The rear half of the cover on a humanoid robot's left upper arm hides the frame and its cable. Heights count up from the elbow axis, which lies 14 mm in front of the arm's long axis. The frame's rear face is 20 mm behind the long axis; it is 3 mm thick, with screw holes at 54 and 92 mm, and the front cover's posts wait on its other side for 2.9 mm tapping screws driven from behind. The front half's edge lies 3.8 mm behind the long axis above 46 mm, then slants to 14.2 mm ahead at 34 mm. A sleeve ends at 148.4 mm and turns against this cover, round a drive 56 mm across. The elbow's barrel has a 31.5 mm radius. On its body side a 12 mm wide cable duct stands out to 36 mm radius, 30° behind vertical. Only touch and knocks load it, indoors. Quantity: 50 a year.

Fifty curved shells a year do not repay a mould, so this one is sintered in PA12, smoothed and painted. The wall is 2 mm.

The section changes from nearly round at the top, where it meets the turning sleeve, to a fuller, flatter shape at the elbow. The top edge stops 0.8 mm below the sleeve. The lower edge is cut to a 32.5 mm radius, 1 mm clear of the elbow's barrel, and a notch on the body side clears the cable duct.

Along the front half a 0.4 mm seam allows for print and paint. On the slant, though, only 0.22 mm of it is left, because both edges are shifted along the depth, and that is too little. There this half's edge must be set back a further 0.18 mm, square to the slant, before it is printed. Two 7.8 mm posts stand on the frame's rear face. Each screw head sinks into a 5.9 mm well and rests on a 3.5 mm floor. A 13 mm screw then passes 3.5 mm of floor and 3 mm of frame, and bites 6.5 mm into the front cover's post, so one screw clamps both halves to the frame.

CAD program (build123d, mm):

```python
"""Left arm back. The origin lies on the arm's long axis, 214 mm above the elbow axis; x points away from the body, -y forward, z up."""

import math
from bisect import bisect
from functools import cache
from itertools import accumulate
from build123d import *

ELBOW_Y, ELBOW_Z = -14, -214  # the elbow axis, from the origin
CLEAR = {2: 2.4, 2.5: 2.9, 3: 3.4, 4: 4.5, 5: 5.5}
TAPPER_PILOT = 2.3
TAPPER_BITE = 6.5
POST_D = 7.8
WELL_D = 5.9
BONE_D = 20
BONE_FLANGE = 3
ELBOW_R = 31.5
ARM_POSTS = [(0, z, BONE_D - BONE_FLANGE, BONE_D) for z in (-122, -160)]
WALL = 2
SEAM = 0.4
ARM_SEAM = -66
ARM_ROWS = [(-198, -23, 27, -26, 25, 3.8, 0), (-170, -25, 27, -26, 27, 3.6, 0), (-130, -29, 29, -29, 29, 2.9, 0), (-94, -31, 31, -31, 31, 2.2, 0), (ARM_SEAM - SEAM, -31.5, 31.5, -31.5, 31.5, 2.2, 0)]
ARM_SPLIT = [(ELBOW_Y, -210), (ELBOW_Y, -180), (4, -168), (4, -60)]
UPRIGHT = Plane((0, 0, 0), x_dir=(0, 0, 1), z_dir=(0, 1, 0))  # rows along z: across is x, depth is y


def section(x, y0, y1, z0, z1, n, mid):
    """The outline at station x, widest at depth mid. n: 2 an ellipse, 3 full, 6 nearly square; one for each side of mid."""
    y, half, edges = (y0 + y1) / 2, (y1 - y0) / 2, []
    for high, power in zip((z1 - mid, z0 - mid), n):
        turns = [k * math.pi / 200 for k in range(201)]
        rise = [abs(math.sin(t)) ** (2 / power) if 0 < k < 200 else 0 for k, t in enumerate(turns)]
        fine = [(y + half * math.copysign(abs(math.cos(t)) ** (2 / power), math.cos(t)), mid + high * r) for t, r in zip(turns, rise)]
        run = [0, *accumulate(math.dist(a, b) for a, b in zip(fine, fine[1:]))]
        spots = [(bisect(run, s := run[-1] * k / 12) - 1, s) for k in range(1, 12)]
        between = [[a + (b - a) * (s - run[i]) / (run[i + 1] - run[i]) for a, b in zip(fine[i], fine[i + 1])] for i, s in spots]
        ways = [Vector(0, 0, math.copysign(run[-1] / 12, way * high)) for way in (1, -1)]
        edges.append(Edge.make_spline([Vector(x, *p) for p in (fine[0], *between, fine[-1])], ways, parameters=list(range(13)), scale=False))
    return Wire(edges)


def rounded(row, depth, how):
    """Rows that close an end over depth, as a "dome" or as a "barrel" about the depth axis."""
    x, y0, y1, z0, z1, n, mid = row
    y, out = (y0 + y1) / 2, []
    for f in (0.12, 0.2, 0.3, 0.4, 0.5, 0.6, 0.7, 0.8, 0.87, 0.93, 0.97, 0.99, 1):
        fz = f if how == "dome" else 1 - (1 - f) ** 4 * 0.4
        out.append((x + depth * (1 - math.sqrt(1 - f * f)), y + (y0 - y) * f, y + (y1 - y) * f, mid + (z0 - mid) * fz, mid + (z1 - mid) * fz, n, mid))
    return out


def even(rows):
    """Rows at even steps, on curves that pass through the given ones and never overshoot them."""
    flat = [(*r[:5], *(r[5] if isinstance(r[5], tuple) else (r[5], r[5])), r[6]) for r in rows]
    steps = [math.hypot(b[0] - a[0], max(abs(v - u) for u, v in zip(a[1:5], b[1:5]))) for a, b in zip(flat, flat[1:])]
    rates = [[(v - u) / h for u, v in zip(a, b)] for a, b, h in zip(flat, flat[1:], steps)]
    slopes = [rates[0], *([2 * p * q / (p + q) if p * q > 0 else 0 for p, q in zip(a, b)] for a, b in zip(rates, rates[1:])), rates[-1]]
    out, count = [], min(max(round(sum(steps) / 11), 3 * len(rows) // 2, 12), 40)
    for i in range(count):
        s, k = i * sum(steps) / (count - 1), 0
        while k < len(steps) - 1 and s > steps[k]:
            s, k = s - steps[k], k + 1
        t, h = s / steps[k], steps[k]
        r = [(1 + 2 * t) * (1 - t) ** 2 * a + t * (1 - t) ** 2 * h * p + t * t * (3 - 2 * t) * b + t * t * (t - 1) * h * q
             for a, b, p, q in zip(flat[k], flat[k + 1], slopes[k], slopes[k + 1])]
        out.append((*r[:5], (r[5], r[6]), r[7]))
    return out


def body(rows, wall=0, shut=(False, False), end=None, at=UPRIGHT):
    """A smooth solid through rows. With wall it is the room inside, which runs out past each end that isn't shut; end rounds off the last row."""
    if wall:
        pairs = [(rows[max(k - 1, 0)], rows[min(k + 1, len(rows) - 1)]) for k in range(len(rows))]
        rows = [(r[0], *(r[i] + wall * math.hypot(1, (b[i] - a[i]) / (b[0] - a[0])) * (1 if i % 2 else -1) for i in range(1, 5)), *r[5:]) for r, (a, b) in zip(rows, pairs)]
        rows = [r for r in rows if r[2] - r[1] > 2 * wall]
        rows[0] = (rows[0][0] + (wall if shut[0] else -1), *rows[0][1:])
        rows[-1] = (rows[-1][0] - (wall if shut[1] or end else -1) * (shut[1] != "tip"), *rows[-1][1:])
    if end:
        rows = rows[:-1] + rounded(rows[-1], wall - end[0], end[1])[::-1]
    return Solid.make_loft([at * section(*r) for r in even(rows)])


CUT, FAR = Mode.SUBTRACT, 300


def seat(origin, normal, toward, s=1):
    """A place whose z is normal and whose x points toward; s = -1 gives it on the right side."""
    flip = lambda v: (s * v[0], v[1], v[2])
    return Location(Plane(flip(origin), x_dir=flip(toward), z_dir=flip(normal)))


def facing(axis, at, way):
    """The function that turns a sketch's points into places on the face at that station of an axis, looking along it (1) or against it (-1)."""
    normal = {"X": (way, 0, 0), "Y": (0, way, 0), "Z": (0, 0, way)}[axis]
    point = {"X": lambda u, v: (at, u, v), "Y": lambda u, v: (u, at, v), "Z": lambda u, v: (u, v, at)}[axis]
    return lambda points: [seat(point(*p[:2]), normal, (0, 1, 0) if axis == "X" else (1, 0, 0)) for p in points]


def discs(d, *centres):
    with BuildSketch() as sketch:
        with Locations(*(centres or [(0, 0)])):
            Circle(d / 2)
    return sketch.sketch


def outline(*corners):
    """A polygon through corners (u, v), rounded where a radius follows."""
    with BuildSketch() as sketch:
        Polygon(*[c[:2] for c in corners], align=None)
        for c in corners:
            if len(c) > 2:
                fillet(sketch.vertices().sort_by_distance((*c[:2], 0))[0], c[2])
    return sketch.sketch


def prism(axis, lo, hi, sketch):
    """A sketch drawn in (y, z), (x, z) or (x, y), extruded along X, Y or Z."""
    plane = {"X": Plane.YZ.offset(lo), "Y": Plane.XZ.offset(-hi), "Z": Plane.XY.offset(lo)}[axis]
    with BuildPart() as part:
        extrude(plane * sketch, hi - lo, dir=plane.z_dir)
    return part.part


def pad(axis, lo, hi, sketch, mode=Mode.ADD):
    add(prism(axis, lo, hi, sketch), mode=mode)


def pocket(axis, lo, hi, sketch):
    pad(axis, lo, hi, sketch, CUT)


@cache
def turned(*corners):
    """A profile of (diameter, z) corners revolved about z; a third number chamfers that corner."""
    points = []
    for before, c, after in zip(corners[-1:] + corners[:-1], corners, corners[1:] + corners[:1]):
        here = Vector(c[0] / 2, c[1])
        points += [here + (Vector(o[0] / 2, o[1]) - here).normalized() * c[2] for o in (before, after)] if len(c) > 2 else [here]
    with BuildPart() as part:
        with BuildSketch(Plane.XZ):
            Polygon(*[(p.X, p.Y) for p in points], align=None)
        revolve(axis=Axis.Z)
    return part.part


def bit(*steps, lead=0, over=0):
    """What a stepped hole takes out, from z = 0 down: steps are (diameter, depth)."""
    corners, z = [(0, over)], over
    for d, depth in steps:
        corners += [(d, z), (d, -depth)]
        z = -depth
    if lead:
        corners[1:2] = [(steps[0][0] + 2 * lead, 0), (steps[0][0], -lead)]
    return turned(*corners, (0, z))


def posts_of(posts):
    return [prism("Y", -FAR, FAR, discs(POST_D, p[:2])) for p in posts]


def post_screw(post):
    """The length of the screw through a post, and the floor under its head."""
    lug = post[3] - post[2]
    length = 13 if lug <= 4 else 16 if lug <= 7 else 19 if lug <= 10 else 25 if lug <= 16 else 32
    return length, length - lug - TAPPER_BITE


def skin(rows, keep=(), cuts=(), inner=None, **ends):
    """A hollow shell; keep is what stays of its room, as posts and walls; inner: the rows that the room follows, where the wall is thicker."""
    with BuildPart() as room:
        add(body(inner or rows, WALL, **ends))
        if keep:
            add(list(keep), mode=CUT)
    with BuildPart() as part:
        add(body(rows, **ends))
        add(room.part, mode=CUT)
        for cut in cuts:
            add(cut, mode=CUT)
    return part.part


def half(shell, side, split, posts):
    """The front (-1) or back (1) of a shell, parted along split (y, z). The screws come from behind."""
    line = [(y + side * SEAM / 2, z) for y, z in split]
    with BuildPart() as other:
        pad("X", -FAR, FAR, outline(*line, (-side * FAR, line[-1][1]), (-side * FAR, line[0][1])))
        for x, z, front, back in posts:
            face, room = back if side > 0 else front, discs(POST_D + 0.4, (x, z))
            pad("Y", *sorted((face, -side * FAR)), room)
            pocket("Y", *sorted((face, side * FAR)), room)
    bores = []
    for post in posts:
        x, z, front, back = post
        bores += ([facing("Y", back, -1)([(x, z)])[0] * bit((CLEAR[3] - 0.2, post_screw(post)[1]), (WELL_D, FAR), over=0.1)] if side > 0 else
                  [facing("Y", front, 1)([(x, z)])[0] * bit((TAPPER_PILOT, TAPPER_BITE + 1), over=0.1)])
    with BuildPart() as part:
        add(shell)
        add(other.part, mode=CUT)
        add(bores, mode=CUT)
    return part.part


@cache
def arm_skin():
    duct = prism("X", -FAR, -8, outline((ELBOW_Y - 1, ELBOW_Z + 20), (14, ELBOW_Z + 10), (14, ELBOW_Z + 33), (2, ELBOW_Z + 38), (ELBOW_Y - 1, ELBOW_Z + 38)))
    return skin(ARM_ROWS, posts_of(ARM_POSTS), [prism("X", -FAR, FAR, discs(2 * ELBOW_R + 2, (ELBOW_Y, ELBOW_Z))), duct])


@cache
def make_left_arm_back():
    return half(arm_skin(), 1, ARM_SPLIT, ARM_POSTS)


result = make_left_arm_back()
```
